The arms of a boarding lift are 20 mm aluminium plate, 43 mm high at the axle. Each roller turns on a shoulder screw that sticks out of such an arm. The aluminium needs protection where the screw sits.

- The screw has a 16 mm shoulder and an M12 thread. The shoulder must stop 15 mm inside the arm's outer face.
- A flange nut, 26 mm across, pulls on the inner face with 35 kN.
- The roller brings 3 kN at 43 mm outside the arm's outer face.
- Nothing may stand out from either face of the arm.
- The axle must not work loose as the load comes and goes.
- Eight pieces a year.

Without an insert, the shoulder would press on the aluminium. About its seat's middle the roller's load makes 3,000 N × 50.5 mm = 152 N m. Over a seat 16 mm wide and 15 mm deep that peaks near 265 MPa, about where 6061 yields.

So a steel boss spreads it. It is 22 mm across and 20 mm long, flush with both faces, and brings the peak on the aluminium down to about 115 MPa. The arm keeps 10 mm of metal above and below.

The bore is 16 mm for 15 mm of depth, then 12.5 mm through a 5 mm floor. The shoulder's end lands on that floor: 35 kN on 77 mm² is 450 MPa, which calls for 42CrMo4. The nut clamps the same floor from behind. The boss is turned 0.06 mm oversize and pressed in, and a tapered lead starts it straight.

CAD program (FreeCAD, mm):

```python
"""Roller boss. z = 0 is the arm's inner face, where the nut sits; the shoulder's bore opens at z = 20, the outer face."""

import FreeCAD as App
import Part
from FreeCAD import Vector

SCISSOR_T = 20
SHOULDER_D = 16
ROLLER_SEAT = 15
AXLE_BOSS_D, AXLE_BOSS_GRIP = 22, 0.06  # a steel boss, pressed into the arm, takes each axle's shoulder and its nut's 35 kN (85 N m)


def boss_section(seat):
    r, bore, top = (AXLE_BOSS_D + AXLE_BOSS_GRIP) / 2, SHOULDER_D / 2, SCISSOR_T
    return [(6.55, 0), (r - 0.5, 0), (r, 1.5), (r, top - 0.3), (r - 0.3, top), (bore + 0.3, top), (bore, top - 0.3), (bore, top - seat), (6.25, top - seat), (6.25, 0.3)]


half_section = boss_section(ROLLER_SEAT)

points = [Vector(x, 0, z) for x, z in half_section]
profile = Part.Face(Part.makePolygon(points + points[:1]))
body = profile.revolve(Vector(0, 0, 0), Vector(0, 0, 1), 360)

result = body
Part.show(result)
```
